- Job: upright web near the front of a drone's fixed inner wing. It ties upper and lower skin together and backs the block that holds an airspeed probe.
- Datum: the leading edge, the chord plane, and distance along the leading edge from the aircraft's nose.
- Place: centred 32.5 mm behind the leading edge. It butts on a rib at 584 mm. Inboard, a rib crosses at 20° to square and reaches out to 292.3 mm at the web.
- Skins: 0.8 mm thick, bonded to the web. Their outsides lie 15.8 mm above and 8.1 mm below the chord plane at 31 mm behind the edge, and 16.5 and 8.3 mm at 34 mm.
- A 2 mm probe lead crosses at 437.5 mm, 1.3 mm above the chord plane, in one of the four places.
- Load: about 40 N of lift from one half wing.
- Dry inside, warm in the sun. 240 a year.

The web has to hold two skins apart and give glue something to grip, at almost no load. I cut it by laser from 3 mm birch plywood and varnish it, except on the edges and wherever else it is glued. The thickness gives a fair glue edge without a flange.

The blank is 291 mm long and 22.1 mm high, from 7.2 mm below the chord plane to 14.9 mm above. The edges are square while the skins slope, so the height is taken at the front face, where the skins are closest. About 0.1 mm is left there for glue at each edge. At the rear face the gap grows to 0.7 mm above and 0.3 mm below, so the glue has to be a gap-filling one, such as thickened epoxy.

A 22 × 10 mm slot passes the probe's lead. Above and below it 12.1 mm of height remains, so 40 N gives 40 / (12.1 × 3) = 1.1 MPa, even if the web carried all the lift. All four webs get the slot. The flat sheet can be turned round, so one piece serves left and right.

The model, in CadQuery:

```python
"""Inner web, drawn flat: x runs along the leading edge from the nose, y up from the chord plane.
z = 0 is the middle of its thickness, 32.5 mm behind the leading edge."""

import math
import cadquery as cq

SWEEP = 20
WING_CHORD = 260
SEAM = 588
COS, SIN = (f(math.radians(SWEEP)) for f in (math.cos, math.sin))
CHORD = WING_CHORD * COS  # square to the leading edge
LOWER = -1
UPPER = 1
WING_SHAPE = {UPPER: (45, 58, 59, 15, 26), LOWER: (27, 26, 10, 42, 24)}  # 20 over and 9 under the chord, reflexed
SKIN = 0.8
LAND = 4
PLY = 3
THICK_PLY = 4
FRONT_WEB = 32.5
INNER_WEB_START = 293
PITOT_X = 400


def ordinate(shape, u):
    """Height of a surface over the chord line, at the fraction u * u of the chord."""
    s, n = u * u, len(shape) - 1
    return u * (1 - s) * sum(w * math.comb(n, k) * s ** k * (1 - s) ** (n - k) for k, w in enumerate(shape)) + SKIN * s


def wing_height(face, aft):
    return face * ordinate(WING_SHAPE[face], math.sqrt(aft / (CHORD - LAND)))


def span_at(x, aft):
    return (x + aft * SIN) / COS


def web_blank(aft, start, end):
    """A strip that stands between the skins at this distance from the leading edge."""
    low, high = (face * (min(abs(wing_height(face, aft + d)) for d in (-PLY / 2, PLY / 2)) - SKIN - 0.1) for face in (LOWER, UPPER))
    low, high = round(low, 1), round(high, 1)
    return cq.Workplane("XY").polyline([(start, low), (end, low), (end, high), (start, high)]).close()


result = (
    web_blank(FRONT_WEB, INNER_WEB_START, SEAM - THICK_PLY)
    .moveTo(span_at(PITOT_X, FRONT_WEB), 2)  # pitot lead
    .slot2D(22, 10)
    .extrude(PLY / 2, both=True)
)
```
